When an installer tightens a tube nut to 30 Nm, the soft copper tube behind the fitting must not twist. Two fitting bodies stand side by side on the end face of an aluminium plate, 44 mm apart, each with a hexagon 15.9 mm across flats and 9.3 mm long that starts at that face. Datum is the midpoint between them. The end face spans 50.8 mm to each side, 12 mm above the datum and 20 mm below; nothing may stand above its upper edge. Behind each fitting it has a pocket 16 mm wide, which fasteners must miss. Output is 1,600 a year.

One flat plate with two hexagon holes keys both fittings and passes the torque to the end face. Laser-cut 5052-H32 sheet, 4.76 mm thick, holds half the hexagon's length and leaves the rest for a spanner. The holes are 16.1 mm across flats, 0.2 mm of play.

The plate is 90 x 30 mm. It ends 11.7 mm above the datum, just under the face's upper edge. Two M4 screws at ±41 mm land in solid metal, and 30 Nm loads each with 30 / 0.082 = 366 N.

The weak section is the web above a hexagon, 3.65 x 4.76 mm. The bending moment there is 366 N x 63 mm = 23 Nm; over 23 mm between the webs' middles this gives 1 kN, or 58 MPa. Local bending adds to that. I estimate 150 MPa in all, to be proved with a torque test.

The model, in OpenSCAD:

```openscad
// Edge plate. Holds the hexagons of two fittings, and so takes the torque of their nuts.

$fn = 96;

CLEAR_M4 = 4.5;
TUBE_X = 22;
EDGE_W = 90;
EDGE_T = 4.76;
EDGE_TOP = 11.7;
EDGE_FOOT = 18.3;
EDGE_SCREW_X = 41;
BODY_FLATS = 15.9;
KEY_PLAY = 0.2;

module hexagon(flats) {
    circle(d = flats / cos(30), $fn = 6);
}

linear_extrude(EDGE_T)
    difference() {
        translate([-EDGE_W / 2, -EDGE_FOOT])
            square([EDGE_W, EDGE_TOP + EDGE_FOOT]);
        for (side = [-1, 1]) {
            translate([side * TUBE_X, 0])
                hexagon(BODY_FLATS + KEY_PLAY);
            translate([side * EDGE_SCREW_X, 0])
                circle(d = CLEAR_M4);
        }
    }
```
